Carries torque from a knee disc into a nylon shin shell and houses a rope tensioner's lever. Datum: knee axis on the disc's back; (x down the shin, z forward), depth legward; mm.
- Disc: M4 at (14.8, 25.5), (26.9, −18.2); 4 mm dowel (−12, 7).
- Axle: 9.98 journal.
- Shell: face at depth 6 from x = 40.5, wall 6; from x = 61.5 a rim 3 high leaves a bed 19.6 wide, ending at x = 87.3; seats 9.95 across at (49, ±11), (74, 0), each with an M4 from inside through a 2 mm steel plate.
- Lever: pivot (31.5, 0), hub 16, 4.1 thick, journal 11.94 to depth 11.4, lug 6 wide reaching 15 forward; swings −2 to 11°, stopped at both ends.
- Spring: 13 across, 27.5 long, 380 N; axis at depth 1, 16.5 from the pivot toward the knee, leaning 20°; a recess in the disc takes the outer 5.5.
- Keep clear: radius 25 to 38, from 98° to 314° (x toward z); radius 22.5 to 41.5, from 128° to 284°.
- Load: 27 N m, 150 in a fault, reacted 330 down the shin.
- Five yearly.

Lever and spring need a pocket, the shell needs pegs, and the whole may be only 6 mm deep before the shell begins. I mill it from 7075-T6, pegs and all, in two set-ups.

Round the knee the bar shrinks to a hub of 21.5 mm radius where the stops sweep, and widens to a lobe of 38 mm radius elsewhere to back the disc. A 42 mm shoulder and a 19 mm tongue run down to the three pegs. These are 5.4 mm long, shorter than the shell's wall, so the screws clamp the nylon instead of bottoming.

The pocket is 4.5 mm deep, and its sides stop the lever's lug both ways. A boss behind it lengthens the journal's bearing. The spring shows through a window 11.4 mm wide, too narrow for its 13 mm coils, so it cannot fall out.

At 27 N m the worst peg presses the nylon at about 11 MPa. In a fault that becomes some 60 MPa, which has to be tested.

The part in CadQuery (millimetres):

```python
"""Shin bar."""

import math
import cadquery as cq

FULL_FLEXION = 120
PRESS = 0.02
LEAD_IN, EASE = 0.5, 0.3  # chamfers
STOP_ANGLE = 146
BLOCK_R = (25, 38)
BLOCK_ARC = 38
BLOCK_REACH = 29
SECTOR_HOLE_R = 29.5
SECTOR_SCREW_ANGLE = 60
BLIND_SCREW, SECTOR_DOWEL = (32.5, 326), (-12, 7)  # radius and angle of the shin bar's second screw
TENSIONER_AT = 31.5
TENSIONER_BORE = 12
SPRING_L = 27.5
SPRING_ANGLE = 20
SPRING_SEAT = (-16.5, -2)
SPRING_ROOM, SPRING_WINDOW, SPRING_RELIEF, SPRING_STROKE = 14, 11.4, 4, 5  # the window in the shin bar's back is narrower than the spring, and so keeps it in
TAKE_UP_TRAVEL, TAKE_UP_POCKET = (-2, 11), 4.5  # degrees from where it is set
TAKE_UP_HUB = 16
TAKE_UP_LUG = (15, 6)
KNEE_BUSH = (10, 12, 7)
BAR_T, BAR_HUB_R, BAR_LOBE_R = 6, 21.5, BLOCK_R[1]
BAR_SHOULDER, BAR_TONGUE, BAR_CORNER = (57, 42), (87, 19), 3.5  # (reach, width)
SHOULDER_PEGS = ((49, 11), (49, -11))
BAR_HOLES, BAR_HOLE_D = ((51, 4), (51, -4)), 2.5  # at the tongue's root
TONGUE_PEG, PEG_D, PEG_L = (74, 0), 10, 5.4  # three pegs take the torque into the shell; they are shorter than its wall, so the screws clamp it
PEGS = (*SHOULDER_PEGS, TONGUE_PEG)
DOWEL = (4, 10)
M4_THREAD = (7.2, 8.5)
CLEAR = {2: 2.4, 2.5: 2.9, 3: 3.4, 4: 4.5, 5: 5.5}
PITCH = {2: 0.4, 2.5: 0.45, 3: 0.5, 4: 0.7, 5: 0.8}
SUNK_HEAD = {4: (8.96, 2.48, 2.5), 5: (11.2, 3.1, 3)}


def rotated(x, y, angle):
    a = math.radians(angle)
    return x * math.cos(a) - y * math.sin(a), x * math.sin(a) + y * math.cos(a)


def polar(radius, angle):
    return rotated(radius, 0, angle)


def block_angles():
    """The middles of the extension block and of the flexion block, set for the whole range."""
    return STOP_ANGLE - BLOCK_REACH, STOP_ANGLE + FULL_FLEXION + BLOCK_REACH


def sector_screws():
    return polar(SECTOR_HOLE_R, SECTOR_SCREW_ANGLE), polar(*BLIND_SCREW)


def take_up_place(tool):
    """On the tensioner's axis; y runs along the spring."""
    return tool.rotate((0, 0, 0), (0, 0, 1), SPRING_ANGLE).translate((TENSIONER_AT, 0, 0))


def drilled(d, depth, full):
    """A blind hole up from z = 0 with the drill's point, drawn at its thread's size to depth, and drilled on to full."""
    core = d - PITCH[d]
    return (
        cq.Workplane("XZ")
        .polyline([(0, 0), (d / 2, 0), (d / 2, depth), (core / 2, depth), (core / 2, full), (0, full + 0.3 * core)])
        .close()
        .revolve(360, (0, 0, 0), (0, 1, 0))
    )


def spring_room(width, depth):
    """In the take-up's frame: from the spring's fixed end to the end of its stroke."""
    x, end, length = SPRING_SEAT[0], SPRING_SEAT[1] + SPRING_L, SPRING_L + SPRING_STROKE
    room = (
        cq.Workplane("XY")
        .moveTo(x, end - length / 2)
        .rect(width, length)
        .extrude(-depth)
        .edges("|Z and <Y")
        .fillet(SPRING_RELIEF / 2)
    )
    # a relief on each side, so that the cutter leaves the seat flat
    relief = (
        cq.Workplane("XY")
        .moveTo(x, end - SPRING_RELIEF / 2)
        .slot2D(width + SPRING_RELIEF, SPRING_RELIEF)
        .extrude(-depth)
    )
    return room.union(relief)


def shin_bar_plate():
    (first, last), clear = block_angles(), BLOCK_ARC / 2 + 0.5
    first, last = first - clear, last + clear - 360  # between the two lobes lie the stop blocks and their pin
    (shoulder, shoulder_w), (tongue, tongue_w) = BAR_SHOULDER, BAR_TONGUE
    root = math.sqrt(BAR_LOBE_R**2 - (shoulder_w / 2) ** 2)
    root_angle = math.degrees(math.asin(shoulder_w / 2 / BAR_LOBE_R))

    def is_tip(edge):
        c = edge.Center()
        return c.x < TENSIONER_AT - 2 and abs(math.hypot(c.x, c.y) - BAR_LOBE_R) < 0.01

    return (
        cq.Workplane("XY")
        .moveTo(*polar(BAR_HUB_R, first))
        .lineTo(*polar(BAR_LOBE_R, first))
        .threePointArc(polar(BAR_LOBE_R, (first + root_angle) / 2), (root, shoulder_w / 2))
        .lineTo(shoulder, shoulder_w / 2)
        .lineTo(shoulder, tongue_w / 2)
        .lineTo(tongue, tongue_w / 2)
        .lineTo(tongue, -tongue_w / 2)
        .lineTo(shoulder, -tongue_w / 2)
        .lineTo(shoulder, -shoulder_w / 2)
        .lineTo(root, -shoulder_w / 2)
        .threePointArc(polar(BAR_LOBE_R, (last - root_angle) / 2), polar(BAR_LOBE_R, last))
        .lineTo(*polar(BAR_HUB_R, last))
        .threePointArc(polar(BAR_HUB_R, (first + last) / 2 + 180), polar(BAR_HUB_R, first))
        .close()
        .extrude(-BAR_T)
        .edges("|Z")
        .filter(lambda e: not is_tip(e))
        .fillet(BAR_CORNER)
    )


def take_up_pocket():
    """In the take-up's frame: room for the spring, the hub, the arm's swing and the lug, whose two sides are the stops."""
    x, hub, (reach, width) = SPRING_SEAT[0], TAKE_UP_HUB / 2 + LEAD_IN, TAKE_UP_LUG
    tip = (x - SPRING_ROOM / 2, 1.5 - hub)
    swung = [rotated(r, -hub, TAKE_UP_TRAVEL[1]) for r in (x, 0)]
    root = math.sqrt(hub**2 - (width / 2) ** 2)
    flanks = [
        [rotated(r, side * width / 2, 90 - SPRING_ANGLE + a) for r in (root, reach + LEAD_IN)]
        for a, side in zip(TAKE_UP_TRAVEL, (-1, 1))
    ]
    pocket = (
        cq.Workplane("XY")
        .moveTo(tip[0], 0)
        .lineTo(*tip)
        .lineTo(*swung[0])
        .lineTo(*swung[1])
        .threePointArc((hub, 0), flanks[0][0])
        .lineTo(*flanks[0][1])
        .lineTo(*flanks[1][1])
        .lineTo(*flanks[1][0])
        .threePointArc(polar(hub, 140), (-hub, 0))
        .close()
        .extrude(-TAKE_UP_POCKET)
    )
    for corner in (tip, swung[0], *flanks[0], *flanks[1]):
        pocket = pocket.edges(cq.selectors.NearestToPointSelector((*corner, -TAKE_UP_POCKET / 2))).fillet(SPRING_RELIEF / 2)
    return pocket.union(spring_room(SPRING_ROOM, TAKE_UP_POCKET))


def make_shin_bar():
    """Its outer face, on which the sector (the disc) sits, lies on z = 0; x runs down the shin, y forward, and depth toward -z. The take-up arm is the lever."""
    bar = (
        shin_bar_plate()
        .pushPoints([(0, 0)])
        .hole(KNEE_BUSH[0])
        .pushPoints([SECTOR_DOWEL])
        .hole(DOWEL[0] + PRESS)
        .pushPoints(list(BAR_HOLES))
        .hole(BAR_HOLE_D)
        .copyWorkplane(cq.Workplane("YX", origin=(0, 0, -BAR_T)))
        .pushPoints([(y, x) for x, y in sector_screws()])
        .cskHole(CLEAR[4], SUNK_HEAD[4][0], 90)
    )
    back = cq.Workplane("XY", origin=(0, 0, -BAR_T))
    pegs = back.pushPoints(list(PEGS)).circle(PEG_D / 2).extrude(-PEG_L)
    # boss for the take-up arm's journal
    boss = cq.Workplane("XY", origin=(TENSIONER_AT, 0, -BAR_T)).circle(TAKE_UP_HUB / 2).extrude(-PEG_L)
    bar = bar.union(pegs).union(boss).faces("<Z").edges().chamfer(LEAD_IN)
    bar = (
        bar.copyWorkplane(cq.Workplane("XY"))
        .pushPoints(list(SHOULDER_PEGS))
        .hole(4)
        .cut(drilled(4, *M4_THREAD).translate((*TONGUE_PEG, -BAR_T - PEG_L)))
        .cut(take_up_place(take_up_pocket()))
        .cut(take_up_place(spring_room(SPRING_WINDOW, BAR_T)))
        .pushPoints([(TENSIONER_AT, 0)])
        .hole(TENSIONER_BORE)
    )
    return bar.edges(cq.selectors.NearestToPointSelector((0, 0, -BAR_T))).chamfer(EASE)


result = make_shin_bar()
```
